A lifting deck for 3 t rests on four lift points. Along each side, under the edge of its plate, runs a beam; 40 a year are needed.

Measured from mid-length and the plate's underside:

- Lift points at ±1,005 mm along. The worst load for this beam, with the payload 100 mm to its side, is 9.0 kN at mid-length.
- A skirt covers its outer face and ends 91.6 mm down. The beam must not show below it. The skirt's corner bends begin at ±1,126.9 mm.
- Cross ribs and lift pads join its inner face.
- Two threaded bosses, 38.1 mm in diameter and 50.8 mm long, pass through it from side to side at ±620 mm, 41.65 mm down. Hoist rings in them lift the bare deck of about 420 kg.
- The deck is never taken apart.

The skirt allows 91.6 mm of depth, and bending stress falls with depth, so I use nearly all of it: box section 88.9 mm deep, 50.8 mm wide, 3.2 mm wall. A force of 9.0 kN in the middle of 2,010 mm makes 4.5 kN m, about 240 MPa with no help from the plate. S355 carries that with margin; S235 would be at its yield point.

The width equals the boss length, so each boss ends flush with both walls and can be welded on both sides. Its 38.5 mm holes lie 2.8 mm above the beam's middle, where bending stress is low.

The tube is sawn square to 2,249 mm. Each end stops about 2 mm before the skirt's bend, so the beam lies flat against the skirt.

CAD program (build123d, mm):

```python
"""Deck side beam.

x runs along it and z up; the origin is at mid-length in the middle of the section, 44.45 mm below the plate's underside.
"""

import math
from build123d import *

LENGTH = 2600
HEIGHT = 450
CORNER = 170  # leg of each corner chamfer
SKIN = 3.42
PLATE = 6.35
TUBE = 50.8
DECK_TUBE = 88.9
WALL = 3.2
IN_Y = LENGTH / 2 - SKIN
SIDE_RUN = 2 * (IN_Y - CORNER)
DECK_UNDER = HEIGHT - PLATE
DECK_LOW = DECK_UNDER - DECK_TUBE
EYE_Y = 620
DECK_EYE_Z = 402
BOSS_HOLE = 38.5
CUT = Mode.SUBTRACT
ON_BASE = (Align.CENTER, Align.CENTER, Align.MIN)


def cyl(d, z0, z1, mode=Mode.ADD):
    """An upright cylinder from z0 to z1, at the current locations."""
    with Locations((0, 0, z0)):
        Cylinder(d / 2, z1 - z0, align=ON_BASE, mode=mode)


def pair(span, at=(0, 0)):
    return [(at[0] - span / 2, at[1]), (at[0] + span / 2, at[1])]


def bores(d, z0, z1, points):
    """Upright holes from z0 to z1 in the current part."""
    with Locations(*points):
        cyl(d, z0, z1, CUT)


def box_tube(w, h, length, mitres=(0, 0), wall=WALL):
    """Box section along x, w wide and h high; each end's cut passes through the axis and moves by tan(mitre) * y."""
    lean = [math.tan(math.radians(m)) * w for m in mitres]
    with BuildPart() as tube:
        with BuildSketch(Plane.YZ):
            RectangleRounded(w, h, 2 * wall)
            RectangleRounded(w - 2 * wall, h - 2 * wall, wall, mode=CUT)
        extrude(amount=length / 2 + w, both=True)
        with BuildSketch():
            Polygon((-length / 2 - lean[0], -w), (length / 2 - lean[1], -w), (length / 2 + lean[1], w), (-length / 2 + lean[0], w), align=None)
        extrude(amount=h, both=True, mode=Mode.INTERSECT)
    return tube.part


DECK_MID = DECK_LOW + DECK_TUBE / 2

with BuildPart() as beam:
    add(box_tube(TUBE, DECK_TUBE, SIDE_RUN - 4))
    with Locations(Plane.XZ):
        bores(BOSS_HOLE, -TUBE, TUBE, pair(2 * EYE_Y, (0, DECK_EYE_Z - DECK_MID)))

result = beam.part
```
